This piece carries torque from a nutrunner's drive sleeve to the socket, and slides back 50 mm when the socket meets a bolt. Positions count forward from the rear face of the front stop ring.

- Transmit 350 N m both ways.
- Front: 3/4 inch driving square to ISO 1174 with a cross hole for the socket's pin; tip at +104.7 mm at rest.
- Guide: bronze bush, 25 mm bore, from +6.7 to +22.7.
- Drive: internal involute spline, 35 teeth, module 0.8, 20 degrees, running from the ring back to the rear stop at -72.
- The stop ring has a 26.6 mm bore and holds the piece in.
- A spring, 13.2 mm outside, stands on the rear stop round a 9 mm pin. It needs 76 mm of length with the piece fully in, and pushes with up to 89 N.
- Oil mist; 800 a year.

The stops are 72 mm apart and the travel is 50, so 22 mm remains for a splined head. At 350 N m its 35 teeth carry 25 kN, about 24 N/mm² on their flanks. The head's 29.6 mm tip diameter also forms the shoulder that meets the stop ring.

The spring goes inside, in a 14 mm bore 76 mm deep from the rear. That leaves a 5.5 mm wall in the 25 mm shank and 127 N/mm² of shear. The square's root is worse, at about 240 N/mm², so it gets a 1 mm radius and the bore stops well short of it.

These stresses and the sliding shank call for 42CrMo4, hardened through. The piece is turned against a centre, the square milled and the spline hobbed; after hardening the shank is ground for the bush. The 6 mm cross hole is chamfered at both mouths.

CAD program (build123d, mm):

```python
"""Output shaft. Its origin lies in the tip of the square, which is at +104.7 in the brief's count at rest; z points forward.
The Z_ stations count from the rear stop, 72 mm behind the brief's zero."""

from functools import cache
from math import acos, cos, degrees, hypot, pi, radians, sin, tan
from build123d import *

EDGE = 0.4  # lead-in on ends, shoulders and mouths
SQUARE_L, SHANK_OUT, NOSE_L, FLANGE_T = 22, 55, 75, 9
FIXTURE_T, DRAW = 16, 0.3  # the fixture plate, and how much shorter the neck is, so that the mounting screws clamp the plate
NECK_L = FIXTURE_T - DRAW
TRAVEL = 50
Z_FLANGE = NECK_L + FLANGE_T
Z_NOSE = Z_FLANGE + NOSE_L
Z_TIP = Z_NOSE + SHANK_OUT + SQUARE_L
SQUARE, SQUARE_ROOT_R, PIN_HOLE_D, PIN_HOLE_AT = 19.05, 1, 6, 10.3  # ISO 1174-2 driving square, 3/4 inch
SHOULDER_EDGE, SHOULDER_SWEEP = 0.3, 64  # the chamfer on the shoulder behind each flat, which runs out at the square's corners
CENTRE_HOLE_D = 5
SHANK_D = 25
SPLINE_HEAD_L = 22
SPRING_BORE_D, SPRING_BORE_L = 14, 76
SHAFT_L = Z_TIP - TRAVEL
MODULE, PRESSURE_ANGLE, BACKLASH = 0.8, 20, 0.06
DRIVE_TEETH = 35
RING_TIP = 0.8


def polar(r, angle):
    return r * cos(radians(angle)), r * sin(radians(angle))


def tip_d(teeth, module=MODULE):
    return module * (teeth + 2)


def spline_bore(teeth, module=MODULE):
    """The bore that an inner spline is broached from."""
    return module * (teeth - 2 * RING_TIP)


def profile(start, *steps, bore=False, edge=EDGE, ends=(EDGE, EDGE)):
    """Corners (diameter, z) of a turned surface, from its front to its rear. A step is (diameter, z where it ends),
    with two diameters for a cone. Every corner that stands proud is chamfered; an end of 0 is left sharp."""
    way, corners, z = (-1 if bore else 1), [], start
    steps = [(*(d if isinstance(d, tuple) else (d, d)), end) for d, end in steps]
    for k, (front, rear, end) in enumerate(steps):
        before = ends[0] if k == 0 else min(edge, way * (front - steps[k - 1][1]) / 2) * (z - end > 2 * edge)
        after = ends[1] if k == len(steps) - 1 else min(edge, way * (rear - steps[k + 1][0]) / 2)
        corners += [(front - 2 * way * before, z), (front, z - before)] if before > 0.09 else [(front, z)]
        corners += [(rear, end + after), (rear - 2 * way * after, end)] if after > 0.09 else [(rear, end)]
        z = end
    return [c for k, c in enumerate(corners) if k == 0 or hypot(c[0] - corners[k - 1][0], c[1] - corners[k - 1][1]) > 1e-6]


def half(corners, plane=Plane.XZ):
    """The half section between a profile and the axis."""
    with BuildSketch(plane) as sketch:
        with BuildLine():
            Polyline((0, corners[0][1]), *[(d / 2, z) for d, z in corners], (0, corners[-1][1]), close=True)
        make_face()
    return sketch.sketch


def tooth_flanks(teeth, module=MODULE, inner=False, gap=1.25):
    """For each tooth its two flanks, as points from root to tip and back; inner: the gaps of an inner gear, `gap` modules past its pitch circle."""
    pitch = module * teeth / 2
    base = pitch * cos(radians(PRESSURE_ANGLE))
    root, tip = (spline_bore(teeth, module) / 2 - 0.1, pitch + gap * module) if inner else (pitch - 1.25 * module, pitch + module)

    def involute(r):
        angle = acos(min(base / r, 1))
        return tan(angle) - angle

    thickness = pi * module / 2 + (BACKLASH if inner else -BACKLASH)
    start = max(root, base)
    radii = [root] * (root < base) + [start, (start + tip) / 2, tip]
    spread = [degrees(thickness / 2 / pitch + involute(pitch) - involute(r)) for r in radii]
    return [[[polar(r, 360 * k / teeth + side * a) for r, a in zip(radii, spread)][::-side] for side in (-1, 1)] for k in range(teeth)]


@cache
def toothed(teeth, module=MODULE, inner=False, turn=0, gap=1.25):
    """An involute gear or spline, with a tooth on the x axis before it is turned."""
    flanks = tooth_flanks(teeth, module, inner, gap)
    edges = []
    for (up, down), (following, _) in zip(flanks, flanks[1:] + flanks[:1]):
        edges += [Edge.make_line(*up[:2]), Edge.make_line(*down[-2:])] if len(up) > 3 else []
        edges += [Edge.make_three_point_arc(*up[-3:]), Edge.make_line(up[-1], down[0]), Edge.make_three_point_arc(*down[:3])]
        edges += [Edge.make_line(down[-1], following[0])]
    return Face(Wire(edges)).rotate(Axis.Z, turn)


def gaps(teeth, z, module=MODULE, turn=0):
    """What the hob takes from a blank, in the plane at z."""
    with BuildSketch(Plane.XY.offset(z)) as sketch:
        Circle(tip_d(teeth, module) / 2 + 1)
        add(toothed(teeth, module, turn=turn), mode=Mode.SUBTRACT)
    return sketch.sketch


def holes(plane, spots, d, depth, point=False):
    """Holes into the face that `plane` lies in; point: they end in a drill's cone."""
    corners = [(0, 0), (d / 2, 0), (d / 2, -depth), (0, -depth - point * d / 2 * tan(radians(20)))]
    hole = Solid.revolve(Face(Wire.make_polygon([(r, 0, z) for r, z in corners])), 360, Axis.Z)
    return [plane.location * Pos(*spot) * hole for spot in spots]


def lead_in(plane, d, inside=False):
    """What a chamfer takes from the end of a spigot, or the mouth of a bore, that lies in `plane`."""
    way = 1 if inside else -1
    corners = [(d / 2 + way * 2 * EDGE, 0, EDGE), (d / 2 - way * EDGE, 0, EDGE), (d / 2 - way * EDGE, 0, -2 * EDGE)]
    return plane.location * Solid.revolve(Face(Wire.make_polygon(corners)), 360, Axis.Z)


def side_face(r, z=0, angle=0):
    """A plane square to a radius; its x runs round the axis and its y along it."""
    return Plane((*polar(r, angle), z), x_dir=(*polar(1, angle + 90), 0), z_dir=(*polar(1, angle), 0))


SHAFT_OUTSIDE = profile(0, (SHANK_D, SPLINE_HEAD_L - SHAFT_L), (tip_d(DRIVE_TEETH), -SHAFT_L), ends=(1.5, 0.8))
SHAFT_BORE = profile(SPRING_BORE_L - SHAFT_L, (SPRING_BORE_D, -SHAFT_L), bore=True, ends=(0, 0.8))
PIN_HOLE_MOUTHS = [side_face(SQUARE / 2, PIN_HOLE_AT - SQUARE_L, angle) for angle in (0, 180)]

with BuildPart() as part:
    revolve(half(SHAFT_OUTSIDE))
    revolve(half(SHAFT_BORE), mode=Mode.SUBTRACT)
    revolve(half([(CENTRE_HOLE_D, 0), (0.01, -CENTRE_HOLE_D / 2 / tan(radians(30)))]), mode=Mode.SUBTRACT)
    for angle in range(0, 360, 90):
        with BuildSketch(Plane.XZ.rotated((0, 0, angle))):
            with Locations((SQUARE / 2, -SQUARE_L)):
                RectangleRounded(SQUARE, 2 * SQUARE_L, SQUARE_ROOT_R, align=Align.MIN)
        extrude(amount=SHANK_D, both=True, mode=Mode.SUBTRACT)
        with BuildSketch(Plane.XZ.rotated((0, 0, angle - SHOULDER_SWEEP / 2))):
            with Locations((SHANK_D / 2, -SQUARE_L)):
                RegularPolygon(SHOULDER_EDGE, 4)
        revolve(revolution_arc=SHOULDER_SWEEP, mode=Mode.SUBTRACT)
    chamfer(part.edges().group_by(Axis.Z)[-1].filter_by(GeomType.LINE), EDGE)
    add(holes(PIN_HOLE_MOUTHS[0], [(0, 0)], PIN_HOLE_D, SQUARE), mode=Mode.SUBTRACT)
    add([lead_in(mouth, PIN_HOLE_D, inside=True) for mouth in PIN_HOLE_MOUTHS], mode=Mode.SUBTRACT)
    extrude(gaps(DRIVE_TEETH, -SHAFT_L), SPLINE_HEAD_L, mode=Mode.SUBTRACT)

result = part.part
```
